A toy robot's left arm is posed by hand and comes off for other builds. The datum is the shoulder axis and a plane across it; x runs outward.

- The shoulder's peg starts from a flat face at x = -1.4. It is solid and 4.8 mm across to x = 1.2, then two springy prongs 4.4 mm across run to 9.2. Beads 4.9 mm across stand on them at x = 8.2, sloped on both sides.
- Friction must hold the arm at any angle. With its blade it weighs about 4 g and needs 0.5 N mm. About 10 N should pull it off.
- A separate blade, pushed on with about 25 N, has a socket for a tab 4.6 × 2.4 mm, 3 mm long. The tab stands outward from x = 6, 21.5 mm below the shoulder and 1.5 mm forward, its long side rising backward at 51 degrees.
- A turning pin passes at x = -3.3.
- For other builds the arm carries a peg 2.7 mm across, from x = 3.4 to 6.2, 18.6 mm forward of the shoulder and 21.5 mm above it.
- Dry, handled by children. 100,000 a year.

Friction comes from squeezing the prongs, not from a tight round fit, because a spring forgives moulding scatter. The socket narrows to 4.2 mm between x = 6.6 and 7.8, so it closes the 4.4 mm prongs by 0.2. Beyond that a 5.4 mm recess frees the beads, which hold the arm on until it is pulled. Near its mouth the bore is 4.9 mm and lies close round the peg's solid root, which takes sideways knocks off the prongs.

The upper arm is a domed shell with 1.2 mm walls, open toward the body. A web ties the socket to the nearest wall. The forearm is 6 mm thick, hollowed from the same side, and ends in three claws. The blade's tab stands on its outer face.

A lever with a small peg rises from the upper arm. Its boss ends at x = -3.1, just clear of the turning pin.

The shells open toward the body and the beads' recess opens outward, so ABS can be injection moulded in a two-plate mould parted at the open side.

The part in CadQuery (millimetres):

```python
"""Left arm. Z is the brief's x, outward from the datum plane; X runs backward and Y up from the shoulder axis.

ARM_X, BLOCK_END and SHOULDER_THROAT count from the robot's middle plane, 31 mm inside the datum plane.
"""

import math
import cadquery as cq

WALL = 1.2
DRAFT = 1
RELIEF = 0.1
SPRING_TIGHT = 0.2  # a shoulder's split peg: 3 N mm of friction against the arm's 0.5
LEAD_IN = 0.3
ARM_X = 31
BLOCK_END = 29.6
SHOULDER_D = 4.4
SHOULDER_ROOT_D, SHOULDER_ROOT_L = 4.8, 2.6  # solid, to bear the arm's side load
SHOULDER_THROAT = (37.6, 38.8)
THIGH = [(-3, -16.4, 2.2), (8.6, 4.9, 2.2), (2.6, 11.2, 14), (-5.8, 15, 5), (-13.6, 9.6, 16), (-17.8, 0, 22), (-16.2, -11.6, 4)]
THIGH_TOP, CROWN_R, CROWN_AT, THIGH_EDGE = 10, 32, (-3.5, 0), 1.6
SHIN = [(0.6, -6.6), (-4, -14), (-4, -21.6, 6), (-8.9, -26.2, 0.6), (-9.3, -27.8, 0.5), (2.4, -26.4, 1), (8.9, -11.2, 3)]
SHIN_ROOM = [(2.2, -9.2, 0.5), (-2.4, -17.4, 0.5), (-2.8, -22.4, 3), (-5.4, -25.9, 0.5), (1.5, -25.1, 0.5), (7.2, -11.8, 1.5)]
SHIN_T = 6
CLAWS, CLAW = [(-5, -27.3), (-2, -26.9), (1, -26.5)], (1.5, 4, 3)
LEVER_AT, LEVER_ROOT, LEVER_W, LEVER_T = (-18.6, 21.5), (-8, 9), (5.4, 4.2), 3
LEVER_BOSS, LEVER_PIN = (4.4, -3.1, 3.4), (2.7, 6.2)  # the boss clears the turning pin at any angle
TAB_AT, TAB_ANGLE, TAB = (-1.5, -21.5), 51, (4.6, 2.4, 3)  # holds the blade
SOCKET_D, SOCKET_RECESS, SOCKET_WEB = 7.2, 5.4, 5.4
SLOPE = math.tan(math.radians(DRAFT))
ORIGIN = (0, 0)


def polar(r, degrees, centre=ORIGIN):
    return centre[0] + r * math.cos(math.radians(degrees)), centre[1] + r * math.sin(math.radians(degrees))


def bearing(a, b):
    return math.degrees(math.atan2(b[1] - a[1], b[0] - a[0]))


def placed(point, centre, degrees):
    return polar(math.hypot(*point), bearing(ORIGIN, point) + degrees, centre)


def outline(corners, z=0, inset=0):
    """A wire through corners (x, y, radius), drawn in by inset."""
    points = [cq.Vector(c[0], c[1], z) for c in corners]
    turn = math.copysign(1, sum(a.cross(b).z for a, b in zip(points, points[1:] + points[:1])))
    ways = [(b - a).normalized() for a, b in zip(points, points[1:] + points[:1])]
    inward = [cq.Vector(-w.y, w.x, 0) * turn for w in ways]
    points = [p + (inward[k - 1] + inward[k]) * (inset / (1 + inward[k - 1].dot(inward[k]))) for k, p in enumerate(points)]
    sides = [(b - a).Length for a, b in zip(points, points[1:] + points[:1])]
    bends = [math.atan2(ways[k - 1].cross(w).z, ways[k - 1].dot(w)) for k, w in enumerate(ways)]
    backs = [max(c[2] - inset * math.copysign(1, b * turn), 0.2) * math.tan(abs(b) / 2) if len(c) > 2 else 0 for c, b in zip(corners, bends)]
    fits = [min(1, 0.98 * side / (a + b + 1e-9)) for side, a, b in zip(sides, backs, backs[1:] + backs[:1])]
    backs = [back * min(fits[k - 1], fits[k]) for k, back in enumerate(backs)]
    edges = []
    for k, p in enumerate(points):
        if backs[k]:
            edges.append(cq.Edge.makeTangentArc(p - ways[k - 1] * backs[k], ways[k - 1], p + ways[k] * backs[k]))
        after = (k + 1) % len(points)
        edges.append(cq.Edge.makeLine(p + ways[k] * backs[k], points[after] - ways[k] * backs[after]))
    return cq.Wire.assembleEdges(edges)


def loft(*sections):
    return cq.Workplane(obj=cq.Solid.makeLoft(list(sections), True))


def drafted(corners, z0, z1, inset=0):
    """A wall that narrows from z0 to z1."""
    return loft(outline(corners, z0, inset), outline(corners, z1, inset + abs(z1 - z0) * SLOPE))


def oblong(x0, x1, y0, y1):
    return [(x0, y0), (x1, y0), (x1, y1), (x0, y1)]


def turned(profile):
    """A round feature through (diameter, z)."""
    corners = [(0, profile[0][1]), *((d / 2, z) for d, z in profile), (0, profile[-1][1])]
    return cq.Workplane("XZ").polyline(corners).close().revolve(360, (0, 0, 0), (0, 1, 0))


def post(d, z0, z1):
    """A drafted boss or core pin, d across at its narrow end z1."""
    return turned([(d + 2 * SLOPE * abs(z1 - z0), z0), (d, z1)])


def peg(d, root, tip):
    """A plain peg that ends in a lead-in."""
    return turned([(d, root), (d, tip - LEAD_IN), (d - 2 * LEAD_IN, tip)])


def thigh(wall):
    crown = cq.Workplane("YZ", origin=(*CROWN_AT, THIGH_TOP - CROWN_R)).sphere(CROWN_R - wall)
    return (
        drafted(THIGH, 0, THIGH_TOP + 1, wall)
        .intersect(crown)
        .faces("%SPHERE")
        .edges()
        .fillet(max(THIGH_EDGE - wall, 0.5))
    )


def make_left_arm():
    way = bearing(LEVER_ROOT, LEVER_AT)
    lever = [polar(w / 2, way + turn, at) for at, w, turn in ((LEVER_ROOT, LEVER_W[0], 90), (LEVER_ROOT, LEVER_W[0], -90), (LEVER_AT, LEVER_W[1], -90), (LEVER_AT, LEVER_W[1], 90))]
    tab = [placed(c, TAB_AT, TAB_ANGLE) for c in oblong(-TAB[0] / 2, TAB[0] / 2, -TAB[1] / 2, TAB[1] / 2)]
    mouth, (throat, tip) = BLOCK_END - ARM_X + 0.1, (x - ARM_X for x in SHOULDER_THROAT)
    bore, grip = SHOULDER_ROOT_D + RELIEF, SHOULDER_D - SPRING_TIGHT
    lever_at = (*LEVER_AT, 0)

    arm = (
        drafted(SHIN, 0, SHIN_T)
        .edges(">Z")
        .fillet(0.4)
        .union(cq.Workplane().pushPoints(CLAWS).box(*CLAW, centered=(True, True, False)))
        .cut(drafted(SHIN_ROOM, 0, SHIN_T - WALL))
        .union(loft(outline(tab, SHIN_T), outline(tab, SHIN_T + TAB[2] - LEAD_IN), outline(tab, SHIN_T + TAB[2], LEAD_IN)))
        .union(drafted(lever, 0, LEVER_T))
        .union(post(LEVER_BOSS[0], 0, LEVER_BOSS[2]).translate(lever_at))
        .union(post(LEVER_BOSS[0] - 0.03, 0, LEVER_BOSS[1]).translate(lever_at))
        .union(peg(LEVER_PIN[0], LEVER_BOSS[2], LEVER_PIN[1]).translate(lever_at))
        .cut(post(LEVER_BOSS[0] - 2.1, LEVER_BOSS[1], 1.5).translate(lever_at))
        .union(thigh(0))
        .cut(thigh(WALL))
    )

    # a web ties the socket to the near wall
    web = [placed(c, ORIGIN, bearing(*THIGH[:2]) - 90) for c in oblong(0, 8, -SOCKET_WEB / 2, SOCKET_WEB / 2)]
    return (
        arm.union(drafted(web, THIGH_TOP, 0).intersect(thigh(WALL / 2)))
        .union(post(SOCKET_D - 0.2, THIGH_TOP - 1, mouth))
        .cut(turned([(bore + LEAD_IN, mouth), (bore, mouth + LEAD_IN), (bore, mouth + SHOULDER_ROOT_L), (bore - 0.15, throat - 0.8), (grip, throat), (grip, tip)]))
        .cut(post(SOCKET_RECESS, THIGH_TOP + 1, tip))
    )


result = make_left_arm()
```
